Please design the rocking shaft of a two-pole 440 V switch. It turns a sideways push into two vertical strokes of about 5 mm and must insulate pole from pole.

The axis lies along y; y=0 is the middle. Bearings of 7 mm bore sit at |y|=21 to 22.5. Three chambers, 13 mm wide, lie at y=0 and ±14.5; the partitions have 10.6 mm openings round the shaft. Pegs of 4.5 mm push 14.5 mm above the axis, in the middle chamber, and swing the part 56°, 28° each side of upright.

Below, 1.5 mm plates hang on 2.5 x 12 mm spring pins, one per chamber. The outer plates are 7.5 mm between pins and drive sliders straight below the axis. At ON they must stand 11° past dead centre.

Normal push is 28 N; with a contact welded, 242 N. The air is damp. Quantity: 100,000 a year.

Moulding paddle, shaft and cranks in one piece leaves no joint to work loose between the poles. Glass-filled PBT insulates and hardly swells in damp air, so the 6.7 mm journals keep their 0.15 mm of radial play.

The crank radius is 8.5 mm. With 7.5 mm links, turning from 11° past dead centre to 45° before it lifts a slider 5.2 mm. The crank therefore stands 17° off the paddle's line.

Each crank is a clevis 8.6 mm wide with a 1.9 mm slot for the plate, so the pin is held on both sides. The chamber walls keep the 12 mm pins from creeping out.

The paddle is 4.5 mm thick and 12.5 mm wide. With 242 N acting 9.5 mm above the shaft, it sees 54 MPa at its root.

Between cranks the shaft is a cross with 3.6 mm webs, which avoids a thick lump. Round 10 mm baffles fill the openings in the partitions.

The model, in build123d:

```python
"""Toggle. The shaft lies along y and the paddle points up. Each of its three cranks is a clevis."""

from math import cos, radians, sin
from build123d import *

PLAY = 0.15
CUT, KEEP = Mode.SUBTRACT, Mode.INTERSECT
POLE = 14.5
CHAMBER_W = 13
CASE_W = 45
BEARING_D, JOURNAL_L, SHAFT_D, SHAFT_WEB = 7, 2.4, 10, 3.6
PADDLE_L, PADDLE_T, THROW = 15.5, 4.5, 28
CRANK_R, CRANK_W, PAST_CENTRE = 8.5, 8.6, 11
LINK_EYE = 6.5
LINK_SLOT = 1.9
PIN_D = 2.5
CRANK_PIN = CRANK_R * sin(radians(THROW - PAST_CENTRE)), -CRANK_R * cos(radians(THROW - PAST_CENTRE))  # paddle upright


def mirrored(x, y):
    """A point and its mirror images about both axes."""
    return sorted({(i * x, j * y) for i in (1, -1) for j in (1, -1)})


inside = POLE + CHAMBER_W / 2 - 0.2
with BuildPart() as toggle:
    with BuildSketch(Plane.XZ):  # a cross between the journals
        Rectangle(SHAFT_D, SHAFT_WEB)
        Rectangle(SHAFT_WEB, SHAFT_D)
        Circle(SHAFT_D / 2 - 0.1, mode=KEEP)
    extrude(amount=inside, both=True)
    with Locations(mirrored(0, (CASE_W - JOURNAL_L) / 2)):
        Cylinder(BEARING_D / 2 - PLAY, JOURNAL_L, rotation=(90, 0, 0))
    with Locations(mirrored(0, POLE / 2)):  # baffles between the chambers
        Cylinder(SHAFT_D / 2, JOURNAL_L, rotation=(90, 0, 0))
    with BuildSketch(Plane.XZ):
        SlotCenterPoint((0, (PADDLE_L + SHAFT_WEB) / 2), (0, PADDLE_L), PADDLE_T)
    extrude(amount=CHAMBER_W / 2 - 0.25, both=True)
    cheek = (CRANK_W - LINK_SLOT) / 2
    with BuildSketch(*[Plane.XZ.offset(y + side) for y in (-POLE, 0, POLE) for side in (-CRANK_W / 2, LINK_SLOT / 2)]):
        Circle(SHAFT_D / 2)
        SlotCenterPoint(Vector(CRANK_PIN) / 2, CRANK_PIN, LINK_EYE)
        with Locations(CRANK_PIN):
            Circle(PIN_D / 2, mode=CUT)
    extrude(amount=cheek)

result = toggle.part
```
